- Keeps a lifting beam from shifting along or across the lane while it rises 40 mm. The beam hangs on rollers, which also keep it upright, so the pin carries no weight.
- Datum: the underside of the beam's seat, with heights negative downward.
- Seat: 10 mm plate with an 18 mm bore, and an M12 × 25 countersunk screw from above.
- Bush: oil-filled sintered bronze, 25 mm bore, 32 mm long. It lies from −15.5 to −47.5 with the beam down, and from −55.5 to −87.5 with it up.
- The pin should have about 0.2 mm of play, so that it can lean a little.
- Side load while lifting: 1.5 kN along the lane, greatest when the beam has risen 14 mm. At 21 mm it is still 1.4 kN.
- Free space below: to −135 with the beam down.
- 1,200 a year. Nobody will oil it.

The load is greatest at 14 mm of rise, but the lever still grows, and the moment peaks at about 21 mm. The bush's middle is then 52.5 mm below the seat, so the joint there takes 1.4 kN × 52.5 mm = 74 N m. A 42 mm collar resists this against the seat's underside. They meet on a ring from 18 to 42 mm, which stays closed all round while moment / preload is below (42² + 18²) / (8 × 42) = 6.2 mm. So the M12 screw needs 74 / 0.0062 = 12 kN of preload, which it gives with ease.

The shank is 24.8 mm. Just under the collar, round the tapped hole, it bends with 65 N m, or about 46 MPa. A 3 mm fillet eases that corner.

The pin is 95 mm long from the seat. Its full diameter reaches to −92, past the bush's lower end when the beam is up, and a taper at the tip finds the bush during assembly.

It is turned from C45, which can be induction hardened, then ground so that the bronze runs on a hard, smooth surface. A spigot 3.5 mm high centres it in the seat. The thread has a conical mouth, 14.5 mm wide, which clears the cone of the screw's head.

CAD program (CadQuery, mm):

```python
"""Guide pin. Hangs from its collar, whose top is z = 0."""

import math
import cadquery as cq

BUSH_BORE = 25
PIN_L, PIN_PLAY, PIN_COLLAR, PIN_SPIGOT, PIN_FILLET, PIN_MOUTH = 95, 0.2, (42, 6), (18, 3.5), 3, 14.5
SEAT_PLAY = 0.03
PIN_TAP = (12, 22)
PITCH = {3: 0.5, 4: 0.7, 6: 1, 8: 1.25, 10: 1.5, 12: 1.75}


def core_hole(d):
    return round(d - PITCH[d] + 0.001, 1)


def core_depth(d, depth):
    return depth + 3 * PITCH[d]


def profile(*points):
    """Half section of a round piece, from (diameter, z), to revolve about z."""
    return cq.Workplane("XZ").polyline([(d / 2, z) for d, z in points]).close()


def tapped(d, depth):
    """A blind tapped hole, down from z = 0."""
    core, bottom = core_hole(d), core_depth(d, depth)
    tip = bottom + core / 2 * math.tan(math.radians(20))
    return profile(
        (0, 0), (d, 0), (d, -depth), (core, -depth), (core, -bottom), (0, -tip)
    ).revolve(360, (0, 0, 0), (0, 1, 0))


d, (collar, thick), spigot, high = BUSH_BORE - PIN_PLAY, PIN_COLLAR, PIN_SPIGOT[0] - SEAT_PLAY, PIN_SPIGOT[1]
pin = (
    profile((0, high), (spigot - 1, high), (spigot, high - 0.5), (spigot, 0), (collar, 0), (collar, -thick),
            (d, -thick), (d, 3 - PIN_L), (d - 3, -PIN_L), (0, -PIN_L))
    .revolve(360, (0, 0, 0), (0, 1, 0))
)
pin = (
    pin.edges("%CIRCLE")
    .filter(lambda e: abs(e.radius() - d / 2) < 0.01 and abs(e.Center().z + thick) < 0.01)
    .fillet(PIN_FILLET)
)
mouth = profile((0, 0), (PIN_MOUTH, 0), (0, -PIN_MOUTH / 2)).revolve(360, (0, 0, 0), (0, 1, 0))
pin = pin.cut(tapped(*PIN_TAP).translate((0, 0, high))).cut(mouth.translate((0, 0, high)))

result = pin
```
